This part joins a vacuum suction cup to its holder and carries the air through a clear 10 mm bore. Taking the holder's face as zero, below it is a G3/8 port threaded 12 mm deep, with a chamfer up to 19.3 mm across and either a flat face or a spot face 28 mm across and up to 2 mm deep. Above it, the cup has a female M16 × 1 thread, 5.4 mm long, in a 21 mm metal hub that must seat at 4.1 mm when the holder's face is flat; around the hub, a rubber ridge on a 25 mm circle needs pressing to that same height, inside a recess 30.6 mm across. The port must seal without sealant, under a pull of 173 N at -0.7 bar and after tightening with 8 N·m from the cup's side, through a 19 mm opening. Copper, zinc and nickel stay under 1% each, the lathe cannot groove end faces, and 10,000 are needed a year.

Both ends are threads on one axis, so I turn the part from 6061-T6 bar, which meets the alloy limits, and anodise it.

A broached hexagon, 10.1 mm across flats, runs right through. It is the air passage and takes a 10 mm key from the cup's side. Its corners reach 11.7 mm, which leaves 1.5 mm of wall at the 14.6 mm thread reliefs.

The port seal must clear a 19.3 mm chamfer. A groove from 19.4 to 23.8 mm takes a 19 × 1.5 mm O-ring, and a 27 mm shoulder seats outside it, within the 28 mm spot face. The depth of 1.15 mm gives 23% squeeze. The lathe cannot cut this groove, so a 2 mm end mill does.

The shoulder is 2.5 mm high, so the 30 mm flange clears the holder by 0.5 mm over the deepest spot face. The flange is 1.6 mm thick, which puts its upper face at 4.1 mm to meet the hub and press the ridge.

The part in CadQuery (millimetres):

```python
"""Connector. Origin: the end of the G3/8 thread. The shoulder meets the holder at z = 10, and the cup is above."""

import math

import cadquery as cq

BORE = 10
THREAD_D = 16.662
THREAD_CHAMFER = 1
STUD_L = 10  # under one diameter, as pipe studs are; it strips at over four times the 2.4 kN of tightening
RELIEF_D, RELIEF_W, RELIEF_CHAMFER = 14.6, 2.7, 0.7
SHOULDER_D, SHOULDER_H = 27, 2.5  # seats on a flat face, or in the wide spot face of a G3/8 port to ISO 1179-1, 28 across and up to 2 deep
FLANGE_D, FLANGE_T = 30, 1.6  # seats on the cup's hub, and presses the rubber ridge around it
SPIGOT_D = 16
SPIGOT_L = 6
SPIGOT_CHAMFER = 0.6
SPIGOT_RELIEF_D, SPIGOT_RELIEF_W, SPIGOT_RELIEF_CHAMFER = 14.6, 1.5, 0.4
SOCKET = BORE + 0.1  # for a 10 mm key to ISO 2936; it is the air passage too
PILOT_D, MOUTH_D = 10.2, 12.2
EDGE, ROOT_R = 0.3, 0.5  # radii of small outer edges and of turned inner corners
O_RING_BORE = 19
GROOVE_D, GROOVE_W, GROOVE_EDGE_R = O_RING_BORE + 0.4, 2.2, 0.2  # the diameter is the inner wall's; tumbling rounds the edges
GROOVE_DEPTH = 1.15
THREAD_L = STUD_L - RELIEF_W
FLANGE_Z = STUD_L + SHOULDER_H
SEAT_Z = FLANGE_Z + FLANGE_T
SPIGOT_Z = SEAT_Z + SPIGOT_RELIEF_W
CONNECTOR_L = SEAT_Z + SPIGOT_L


def rim(z, *diameters):
    """A filter for the circular edges at height z with the given diameters."""
    return lambda e: abs(e.Center().z - z) < 1e-3 and any(abs(2 * e.radius() - d) < 1e-3 for d in diameters)


# The connector's outside from the end of the thread to the flange.
stud_corners = [
    (THREAD_D / 2 - THREAD_CHAMFER, 0),
    (THREAD_D / 2, THREAD_CHAMFER),
    (THREAD_D / 2, THREAD_L),
    (RELIEF_D / 2, THREAD_L + RELIEF_CHAMFER),
    (RELIEF_D / 2, STUD_L),
    (SHOULDER_D / 2, STUD_L),
    (SHOULDER_D / 2, FLANGE_Z),
    (FLANGE_D / 2, FLANGE_Z),
]

# The connector's outside from the flange to the end of the spigot.
spigot_corners = [
    (FLANGE_D / 2, SEAT_Z),
    (SPIGOT_RELIEF_D / 2, SEAT_Z),
    (SPIGOT_RELIEF_D / 2, SPIGOT_Z - SPIGOT_RELIEF_CHAMFER),
    (SPIGOT_D / 2, SPIGOT_Z),
    (SPIGOT_D / 2, CONNECTOR_L - SPIGOT_CHAMFER),
    (SPIGOT_D / 2 - SPIGOT_CHAMFER, CONNECTOR_L),
]

sink = (MOUTH_D - PILOT_D) / 2
passage = [(MOUTH_D / 2, CONNECTOR_L), (PILOT_D / 2, CONNECTOR_L - sink), (PILOT_D / 2, sink), (MOUTH_D / 2, 0)]
connector = (
    cq.Workplane("XZ")
    .polyline(stud_corners + spigot_corners + passage)
    .close()
    .revolve(360, (0, 0), (0, 1))
    .edges("%CIRCLE")
    .filter(rim(FLANGE_Z, SHOULDER_D))
    .fillet(ROOT_R)
    .edges("%CIRCLE")
    .filter(rim(STUD_L, SHOULDER_D))
    .fillet(EDGE)
    .edges("%CIRCLE")
    .filter(rim(FLANGE_Z, FLANGE_D))
    .fillet(EDGE)
    .edges("%CIRCLE")
    .filter(rim(SEAT_Z, FLANGE_D))
    .fillet(EDGE)
)

# O-ring groove in the shoulder's face.
groove = (
    cq.Workplane("XY", origin=(0, 0, STUD_L))
    .circle(GROOVE_D / 2 + GROOVE_W)
    .circle(GROOVE_D / 2)
    .extrude(GROOVE_DEPTH)
)
connector = (
    connector.cut(groove)
    .edges("%CIRCLE")
    .filter(rim(STUD_L, GROOVE_D, GROOVE_D + 2 * GROOVE_W))
    .fillet(GROOVE_EDGE_R)
)

# Hexagon socket, right through: the key enters by either end.
socket = cq.Workplane("XY").polygon(6, SOCKET / math.cos(math.pi / 6)).extrude(CONNECTOR_L)

result = connector.cut(socket)
```
